Two magnet rings must turn with the rear end of a servo motor's shaft; design the hub between them and the shaft. Distances run from the shaft's shoulder, rearward.

- Shaft: stub 11.98 mm in diameter, ending at 24.5, with a 4 mm key from 4 to 18 whose top is 7.5 from the axis. An end screw and washer clamp the hub against the shoulder.
- Speed ring: bore 28, outside 35, 9 long, centred at 10.5.
- Position ring: bore 24, outside 34, 4 long. Its rear face must come within about 2 mm of a sensor board at 27.

Each ring has a flat 1 mm deep in its bore, under a north pole, which must line up with the key. The speed ring's field must not reach the position sensors. In service only the hub's rear face can be reached. The shaft accelerates at up to 24,000 rad/s². 5,000 a year.

Free-cutting steel does two jobs here: it turns cleanly and it screens. A collar of 34 mm, from 15 to 21, stands between the rings and takes up the speed ring's stray field before it reaches the sensors. Each ring is glued against one of its faces.

The seats are 27.95 and 23.95 mm, 0.05 mm under the rings' bores to leave room for glue. A flat is milled 1 mm deep on each seat, directly over the keyway, so a ring fits at one angle only.

The hub is 25 mm long. That puts the position ring's face 2 mm from the board, and lets the hub stand 0.5 mm past the stub, so the washer clamps the hub and not the shaft. The keyway is broached right through, 7.8 mm from the axis at its top, 0.3 mm over the key.

Two M3 holes in the rear face, on an 18 mm circle square to the keyway, take a puller.

The part in CadQuery (millimetres):

```python
"""Tacho hub. Its steel collar screens the position ring from the tachogenerator's ring."""

import math
import cadquery as cq

LEAD_IN = 0.5
TAP_DRILL = {2.5: 2.05, 3: 2.5, 4: 3.3, 5: 4.2, 6: 5, 8: 6.8}
BOND = 0.05
STUB = 12
TACHO_KEY_WIDE = 4
M3_TAP_DEEP = 7.5
M3_DRILL_DEEP = 9.5
HUB_LONG, HUB_COLLAR, TACHO_RING, POSITION_RING = 25, (15, 21), (28, 35, 9), (24, 34, 4)
RING_FLAT, PULLER_CIRCLE = 1, 18  # a flat over the keyway clocks each ring; two M3 holes take a puller


def lean(height, angle):
    return height * math.tan(math.radians(angle))


def turned(*points):
    """A closed outline of (radius, z) points, revolved about Z."""
    return cq.Workplane("XZ").polyline(points).close().revolve(360, (0, 0, 0), (0, 1, 0))


def tapped(size, tap_deep, drill_deep):
    """A blind tapped hole, from z = 0 downward, ending in the drill's point."""
    core = TAP_DRILL[size] / 2
    return turned((0, 0), (size / 2, 0), (size / 2, -tap_deep), (core, -tap_deep), (core, -drill_deep), (0, -drill_deep - lean(core, 31)))


HUB_KEYWAY_TO = STUB / 2 + 1.8  # DIN 6885
HUB_FRONT = [(TACHO_RING[0] / 2 - LEAD_IN, 0), ((TACHO_RING[0] - BOND) / 2, LEAD_IN), ((TACHO_RING[0] - BOND) / 2, HUB_COLLAR[0]), (POSITION_RING[1] / 2, HUB_COLLAR[0])]
HUB_REAR = [(POSITION_RING[0] / 2 - LEAD_IN, HUB_LONG), ((POSITION_RING[0] - BOND) / 2, HUB_LONG - LEAD_IN), ((POSITION_RING[0] - BOND) / 2, HUB_COLLAR[1]), (POSITION_RING[1] / 2, HUB_COLLAR[1])]
HUB_FLATS = [((bore - BOND) / 2 - RING_FLAT, *span) for bore, span in ((TACHO_RING[0], (0, HUB_COLLAR[0])), (POSITION_RING[0], (HUB_COLLAR[1], HUB_LONG)))]
PULLER_HOLES = [(0, PULLER_CIRCLE / 2), (0, -PULLER_CIRCLE / 2)]

r = STUB / 2
hub = turned((r + LEAD_IN, 0), *HUB_FRONT, *HUB_REAR[::-1], (r + LEAD_IN, HUB_LONG), (r, HUB_LONG - LEAD_IN), (r, LEAD_IN))
hub = hub.cut(cq.Workplane("XY").box(HUB_KEYWAY_TO, TACHO_KEY_WIDE, HUB_LONG, centered=(False, True, False)))
for flat, start, end in HUB_FLATS:
    hub = hub.cut(
        cq.Workplane("XY", origin=(flat, 0, start))
        .box(2 * RING_FLAT, TACHO_RING[0], end - start, centered=(False, True, False))
    )
for x, y in PULLER_HOLES:
    hub = hub.cut(tapped(3, M3_TAP_DEEP, M3_DRILL_DEEP).translate((x, y, HUB_LONG)))

result = hub
```
